Between a winch servo's output and its position sensor sits a double gear that turns on a fixed 1 mm steel pin. Two fixed bosses, 3.7 mm apart, limit it along the pin; heights are from the lower one. An acetal pinion of 10 teeth, module 0.3, shift +0.4, drives it at z = 1.9 to 3.5. It in turn drives an acetal gear of 30 teeth, module 0.3, shift -0.4, at z = 0.3 to 1.6. Both mates share one axis, 6 mm away, and each stage reduces by 3:1. Loads are friction only and speed is below 25 rpm, but any play on the pin appears at the drum as lost motion. 20,000 a year.

Lost motion decides this part. The bore is moulded slightly small and then reamed to 1.03 mm, because a hole straight from the mould would vary too much on a 1 mm pin.

Both stages work at 6 mm centres, so the idler has a 10-tooth pinion below and a 30-tooth wheel above, with shifts opposite to their mates'. The pinion is 1.9 mm long and the wheel 1.3 mm. The wheel's lower face stays at least 0.3 mm above the gear that the pinion drives (1.9 - 1.6, with the idler down on the lower boss). Only 0.04 mm is taken off the wheel's teeth for backlash.

PA6 is chosen because both mates are acetal, and unlike plastics wear less on each other. The loads ask for nothing stronger.

A 3.2 mm hub stands 0.2 mm above the wheel, so that only the hub can rub on the upper boss. The total height of 3.4 mm leaves 0.3 mm of float.

CAD program (CadQuery, mm):

```python
"""Feedback idler."""

from math import acos, cos, pi, radians, sin, tan
import cadquery as cq

DRAFT = 0.5
FEEDBACK_PINION, FEEDBACK_WHEEL = (0.3, 10, 0.4), (0.3, 30, -0.4)  # both feedback stages
PRESSURE_ANGLE = 20
MOULDED_BACKLASH = 0.04


def tip_d(gear):
    module, teeth, shift = gear
    return module * (teeth + 2 + 2 * shift)


def root_d(gear):
    module, teeth, shift = gear
    return module * (teeth - 2.5 + 2 * shift)


Z_IDLER = 18.4
Z_FEEDBACK_TOP = 21.8
FEEDBACK_FACE, IDLER_PINION_L = 1.3, 1.9
IDLER_BORE = 1.03
IDLER_HUB_D = 3.2


def peg(d, z0, z1, angle=DRAFT):
    """A round boss, d across at z0."""
    r = d / 2
    tip = (r - abs(z1 - z0) * tan(radians(angle)), z1)
    return (
        cq.Workplane("XZ")
        .polyline([(0, z0), (r, z0), tip, (0, z1)])
        .close()
        .revolve(360, (0, 0), (0, 1))
    )


def polar(r, angle):
    return r * cos(angle), r * sin(angle)


def half_tooth(gear, r, backlash=0):
    """Half the angle that an involute tooth takes up at radius r."""
    module, teeth, shift = gear
    a = radians(PRESSURE_ANGLE)
    b = acos(min(1, module * teeth / 2 * cos(a) / r))
    return (pi / 2 + 2 * shift * tan(a) - backlash / module) / teeth + tan(a) - a - tan(b) + b


def toothed(gear, z=0, backlash=0):
    """Outline of a spur gear with round roots at height z, one tooth on +x."""
    module, teeth, _ = gear
    root, tip = root_d(gear) / 2, tip_d(gear) / 2
    start = max(root + module / 4, module * teeth / 2 * cos(radians(PRESSURE_ANGLE)))
    radii = [start + (tip - start) * (k / 4) ** 1.5 for k in range(5)]
    halves = [half_tooth(gear, r, backlash) for r in radii]
    flank = list(zip(radii, halves))
    outline = cq.Workplane("XY", origin=(0, 0, z)).moveTo(*polar(start, -halves[0]))
    for k in range(teeth):
        mid = 2 * pi * k / teeth
        outline = (
            outline.spline([polar(r, mid - h) for r, h in flank[1:]], includeCurrent=True)
            .threePointArc(polar(tip, mid), polar(tip, mid + halves[-1]))
            .spline([polar(r, mid + h) for r, h in flank[-2::-1]], includeCurrent=True)
            .threePointArc(
                polar(root, mid + pi / teeth),
                polar(start, mid + 2 * pi / teeth - halves[0]),
            )
        )
    return outline.close()


pinion = toothed(FEEDBACK_PINION).extrude(IDLER_PINION_L)
wheel = toothed(FEEDBACK_WHEEL, IDLER_PINION_L, MOULDED_BACKLASH).extrude(FEEDBACK_FACE)
hub = peg(IDLER_HUB_D, IDLER_PINION_L + FEEDBACK_FACE, Z_FEEDBACK_TOP - Z_IDLER)
bore = cq.Workplane("XY").circle(IDLER_BORE / 2).extrude(Z_FEEDBACK_TOP - Z_IDLER)

result = pinion.union(wheel).union(hub).cut(bore)
```
